On top of the drone's body is a hatch of 196 x 136 mm. We want one piece that shuts it against rain and also holds the battery, 220 x 160 x 80 mm and 4.2 kg.

From the hatch's centre, with x along its length, there are M3 threads at (±104, ±74), (±35, ±74) and (±104, 0). A 1 mm rubber gasket lies between. The battery rests on foam strips 4 mm thick, with 1 mm of foam around its sides. Two belts 25 mm wide hold it down; they pass under it at x = ±62 and come up at its long sides.

Hard landings reach 3 g, and the battery must not slide. It is changed at every flight, while the hatch stays shut. 300 a year.

A 3 g landing presses the battery down with 4.2 x 9.81 x 3 = 124 N, and sliding has to be stopped on four sides. A shallow tray does both: 1 mm aluminium 5052, which bends without cracking, laser-cut and folded on a brake.

The lips stand 222 x 162 mm apart inside, which is the battery and its foam. They are 16 mm high at the ends and 14 at the sides, and shorter than the edges that they stand on. So the corners stay open, and need neither relief cuts nor welds.

The floor reaches 11.5 mm past the hatch all round and presses on the gasket there. Ten screws, at most 74 mm apart, keep the thin sheet from lifting between them. Their heads hide under the battery, in the height of the foam strips.

The belts go through slots at the root of the side lips, 27 mm wide and 5 high, which ends level with the foam. No belt hole opens into the hatch.

CAD program (build123d, mm):

```python
"""Battery tray. The lid of the hatch. Its lips keep the battery from sliding, and the belts run through slots in them"""

from build123d import *

CLEAR = {3: 3.4, 4: 4.5, 5: 5.5, 6: 6.6}
BATTERY = (220, 160, 80)
TRAY_T, TRAY_BEND, TRAY_PLAY, TRAY_LIPS = 1, 1.5, 1, ((100, 16), (170, 14))  # end and side lips: long and high
TRAY_HALF = [size / 2 + TRAY_PLAY - TRAY_BEND for size in BATTERY[:2]]  # of the flat floor
TRAY_PAD = (16, 120, 4)
TRAY_POSTS_AT = [(a * 104, b * 74) for a in (-1, 1) for b in (-1, 1)]  # these screws go into posts that tie the top and bottom plates of the drone's body together
TRAY_NUTS_AT = [*[(a * 35, b * 74) for a in (-1, 1) for b in (-1, 1)], (-104, 0), (104, 0)]
TRAY_SCREWS = TRAY_POSTS_AT + TRAY_NUTS_AT
BELT_X = (-62, 62)
BELT_SLOT = (27, TRAY_T + TRAY_PAD[2])
ON_FLOOR = (Align.CENTER, Align.CENTER, Align.MIN)

with BuildPart() as part:
    Box(2 * TRAY_HALF[0], 2 * TRAY_HALF[1], TRAY_T, align=ON_FLOOR)
    for view, half, (long, high) in zip((Plane.XZ, Plane.YZ), TRAY_HALF, TRAY_LIPS):
        with BuildSketch(view) as lips:
            for wall, mode in ((TRAY_T, Mode.ADD), (0, Mode.SUBTRACT)):
                with Locations((0, TRAY_T - wall)):
                    RectangleRounded(2 * (half + TRAY_BEND + wall), 2 * high, TRAY_BEND + wall, align=(Align.CENTER, Align.MIN), mode=mode)
            Rectangle(4 * half, 2 * high, mode=Mode.INTERSECT)
        extrude(lips.sketch, long / 2, both=True)
    with Locations(*[(x, side * (TRAY_HALF[1] + 5)) for x in BELT_X for side in (-1, 1)]):
        Box(BELT_SLOT[0], 10, BELT_SLOT[1], align=ON_FLOOR, mode=Mode.SUBTRACT)
    with Locations(*TRAY_SCREWS):
        Hole(CLEAR[3] / 2)

result = part.part
```
